A hose connector clicks onto a garden plug. This is its central piece, which carries the water. Positions run from its mouth toward the hose.

- Plug: 17 mm ridge from 10.4 to 11.7 mm, 15.6 mm nose ending at 21.8 mm. Its 12 x 2.5 O-ring, at 17 mm on a 12.2 mm floor, needs a 16 mm bore.
- Latch ring, 22.4 mm bore, which three fingers narrow to 21.3 mm at their teeth and 21.6 mm at the flange: the teeth, 4.9 mm wide and 120° apart, reach through this piece from 7.2 to 9.9 mm and tilt 0.2 mm toward the mouth. A spring presses the ring's 28.2 mm flange against a seat at 29 mm.
- Sleeve: slides 5 mm back, to a stop at 34.8 mm. Its six hooks, 3.5 mm wide and 12° either side of midway between the latch teeth, catch at 12.5 mm, between 10.4 and 11 mm radius. It must not turn, and its ribs leave 52.5° free at each midway for a key.
- Nut: M26 x 1.5, with a 30° inner cone narrowing to 18.5 mm. It advances 2.7 mm to a stop at 38.6 mm and must clamp the hose.
- Hose: 12.5 to 13 mm inside, 16 to 18 mm outside.
- At 4.5 bar the plug pulls with 90 N. 200,000 a year.

The clamp decides the material: its claws bend by an estimated 3% on the thinnest hose, which PP bears well. They may still take some set if left tight.

Twelve claws stand round a spigot with a 14.1 mm barb. Each has a 1 mm neck, a hump for the nut's cone and three rows of teeth. The rows lie over the barb, so the hose is squeezed where it seals. Open, they leave 18.4 mm. An 18 mm hose swells to nearly 19 mm over the barb, so it spreads them by about 0.3 mm as it goes on. The nut must be off the thread and up the hose meanwhile: at its loose place, 41.3 mm, its cone leaves the humps only 0.1 mm.

Three windows let the latch teeth through, with 0.3 mm in front for their tilt. The windows' front edges take the pull, 30 N each on about 7 mm², or 4 MPa.

Three long lugs, 22 mm across, key the sleeve and end at 12.5 mm as catches for its hooks. Two flanges form the ring's seat and the sleeve's stop, and a third ring stops the nut.

Three mould slides form the outside, windows, thread and claw backs. They open first, so the claws can spring off the core's teeth. The pin in the spigot's bore must draw before that core too: the barb stands 0.25 mm proud, 3.5% of its radius, and has to give inward as the core strips off it.

The model, in CadQuery:

```python
"""Connector body."""

from math import radians, tan
import cadquery as cq


class Thread:
    def __init__(self, d, pitch, angle, depth, flat):
        self.d, self.pitch, self.angle, self.depth, self.flat = d, pitch, angle, depth, flat


NUT = Thread(26, 1.5, 60, 0.85, 0.25)  # M26 x 1.5
PLAY = 0.05
RIDGE_R = 8.5
RIDGE = 10.4
SEAT, SEAT_T, SEAT_R, STOP, STOP_T, STOP_R, NUT_STOP, NUT_STOP_R = 29, 1.5, 14.15, 34.8, 1.7, 15.2, 38.6, 13.6
CLAW_ROOT, CLAW_END, CLAW_R, CLAW_T, CLAW_GAP, CLAWS, CLAW_ANGLE, CLAW_TEETH, CLAW_TOOTH = 43.8, 53.8, 9.5, 1, 2.5, 12, 22, (49.8, 50.6, 51.4), 0.3
SPIGOT_R, SPIGOT_TIP_R, SPIGOT_BORE_R, SPIGOT_STEP, SPIGOT_END = 6.8, 5.7, 4.5, 50.2, 53.1  # for 1/2 inch hose, 12.5 to 13 inside and 16 to 18 outside
BARB, BARB_R, HUMP, NUT_TURNS = 49.3, 7.05, 51.8, 3  # the claws' teeth lie over the spigot's barb, and the nut bears on their humps
SHELL_R = 10.3
WAIST_R = 10.7
FLOOR = 33.8
SEAL_BORE_R = 8
LUG_R = 11
LUG = 12.5
LUG_ARC = 51
FINGERS = 3
FINGER_ANGLE = 180
FINGER_ROOT = 26.8
TOOTH = 7.2
TOOTH_L = 2.7
TOOTH_W = 5
TOOTH_SWING = 0.3  # room in the window before a tooth, which tilts toward the mouth as its finger bends
NUT_AT = 41.3
NUT_H = 14.5
NUT_HOLE_R = 9.25
NUT_LAND, CONE_ANGLE = 0.4, 30
LUG_ANGLE = FINGER_ANGLE + 180 / FINGERS


def outline(*corners):
    """A half section through corners (radius, height); a third number rounds that corner."""
    points = [corner[:2] for corner in corners]
    section = cq.Sketch().polygon(points + points[:1])
    for r, z, radius in (corner for corner in corners if len(corner) == 3):
        section = section.vertices(cq.selectors.NearestToPointSelector((r, z, 0))).fillet(radius).reset()
    return cq.Workplane("XZ").placeSketch(section)


def helical(section, lead, turns):
    """A section in the XZ plane, screwed right-handed about Z, half a turn to a solid."""
    half = section.sweep(cq.Wire.makeHelix(lead, lead / 2, 10), isFrenet=True).val()
    places = [cq.Location((0, 0, k * lead / 2), (0, 0, 1), k * 180) for k in range(round(2 * turns))]
    return cq.Workplane("XY").pushPoints(places).eachpoint(lambda loc: half.moved(loc))


def root_r(thread):
    return thread.d / 2 - thread.depth - PLAY


def vee(thread, tip_r, base_r, flat, z, turns):
    """Turns of that thread's form from height z upward, with a flat at their tip."""
    base = flat + 2 * tan(radians(thread.angle / 2)) * abs(base_r - tip_r)
    section = (
        cq.Workplane("XZ")
        .polyline([(base_r, z - base / 2), (tip_r, z - flat / 2), (tip_r, z + flat / 2), (base_r, z + base / 2)])
        .close()
    )
    return helical(section, thread.pitch, turns)


def ridge(thread, z, turns):
    """An outside thread, to stand on a shank of root_r."""
    return vee(thread, thread.d / 2 - PLAY, root_r(thread) - 0.08, thread.flat, z, turns)


def around(solid, count, angle):
    """Copies of a solid, evenly spaced about Z from that angle."""
    shape = solid.val()
    return cq.Workplane("XY").polarArray(0, angle, 360, count).eachpoint(lambda loc: shape.moved(loc))


def wedges(count, angle, r0, r1, *widths):
    """Radial bars from r0 to r1, evenly spaced about Z from that angle; widths are (height, width)."""
    side = [(w / 2, z) for z, w in widths] + [(-w / 2, z) for z, w in widths[::-1]]
    bar = cq.Workplane("YZ", origin=(r0, 0, 0)).polyline(side).close().extrude(r1 - r0)
    return around(bar, count, angle)


def windows():  # for the fingers' teeth; flared so that the mould's slides draw out
    r, near = RIDGE_R - 0.3, TOOTH_W / 2 + 0.1
    far = near + 3 * tan(radians(31))
    cutter = (
        cq.Workplane("XY", origin=(0, 0, TOOTH - TOOTH_SWING))
        .polyline([(r, -near), (r + 3, -far), (r + 3, far), (r, near)])
        .close()
        .extrude(TOOTH_SWING + TOOTH_L + 0.2)
    )
    return around(cutter, FINGERS, FINGER_ANGLE)


def sectors(section, arc):
    """A section in the XZ plane, turned through an arc midway between each two fingers."""
    return around(section.revolve(arc, (0, 0, 0), (0, 1, 0)), FINGERS, LUG_ANGLE - arc / 2)


def cone_r(z):
    """Radius of the nut's cone at that height in the nut."""
    return NUT_HOLE_R + (NUT_H - NUT_LAND - z) * tan(radians(CONE_ANGLE))


def claw_back():
    """A claw's back from root to tip: a tapered neck that bends, and a hump that just clears the loose nut's cone."""
    hump = cone_r(HUMP - NUT_AT) - 0.1
    return [(CLAW_R + CLAW_T + 0.3, CLAW_ROOT), (CLAW_R + CLAW_T, CLAW_ROOT + 0.4), (CLAW_R + 0.85 * CLAW_T, CLAW_TEETH[0] - 1.5), (hump, HUMP - 0.4), (hump, HUMP), (CLAW_R + 0.6, CLAW_END)]


root, back, hose_floor = root_r(NUT), STOP + STOP_T, FLOOR + 2.4
teeth = [corner for z in CLAW_TEETH for corner in ((CLAW_R, z - 0.3), (CLAW_R - CLAW_TOOTH, z), (CLAW_R, z + 0.45))]
rim = lambda r, z0, z1, r0, r1: [(r0, z0 - 0.1), (r, z0, 0.25), (r, z1, 0.25), (r1, z1 + 0.1)]

claws = (
    outline((CLAW_R - 0.05, CLAW_ROOT), *teeth, (CLAW_R + 0.05, CLAW_END), *claw_back()[::-1])
    .revolve(360, (0, 0, 0), (0, 1, 0))
    .cut(wedges(CLAWS, CLAW_ANGLE + 180 / CLAWS, CLAW_R - 1, root, (CLAW_ROOT, CLAW_GAP - 0.15), (CLAW_END, CLAW_GAP + 0.15)))
)
shank = outline(
    (RIDGE_R + 0.7, 0), (SHELL_R, 0, 0.3), (SHELL_R, FINGER_ROOT), (WAIST_R, FINGER_ROOT + 0.8), *rim(SEAT_R, SEAT + 0.1, SEAT + SEAT_T, WAIST_R, WAIST_R),
    *rim(STOP_R, STOP, back, WAIST_R, root), (root, NUT_STOP - 1), (NUT_STOP_R, NUT_STOP - 0.9), (NUT_STOP_R, NUT_STOP), (root, NUT_STOP), (root, CLAW_ROOT), (CLAW_R - 0.05, CLAW_ROOT),
    (CLAW_R - 0.12, hose_floor, 0.5), (SPIGOT_R + 0.12, hose_floor, 0.5), (SPIGOT_R, BARB), (BARB_R, BARB + 0.3), (BARB_R - 0.02, SPIGOT_END - 1.3, 1), (SPIGOT_TIP_R, SPIGOT_END),
    (SPIGOT_BORE_R + 0.45, SPIGOT_END), (SPIGOT_BORE_R + 0.4, SPIGOT_STEP), (SPIGOT_BORE_R + 0.15, SPIGOT_STEP), (SPIGOT_BORE_R, FLOOR), (SEAL_BORE_R - 0.25, FLOOR - 0.5, 1),
    (SEAL_BORE_R + 0.05, RIDGE + 3.4), (RIDGE_R + 0.17, RIDGE + 1.7), (RIDGE_R + 0.37, 0.6),
).revolve(360, (0, 0, 0), (0, 1, 0))
body = claws.union(shank).union(ridge(NUT, NUT_STOP, NUT_TURNS)).cut(windows())
# Long lugs, which key the sleeve between its ribs and end in the catch for its hooks
body = body.union(sectors(outline((SHELL_R - 0.2, 0.2), (LUG_R, 2.5), (LUG_R, LUG), (SHELL_R - 0.2, LUG)), LUG_ARC))

result = body
```
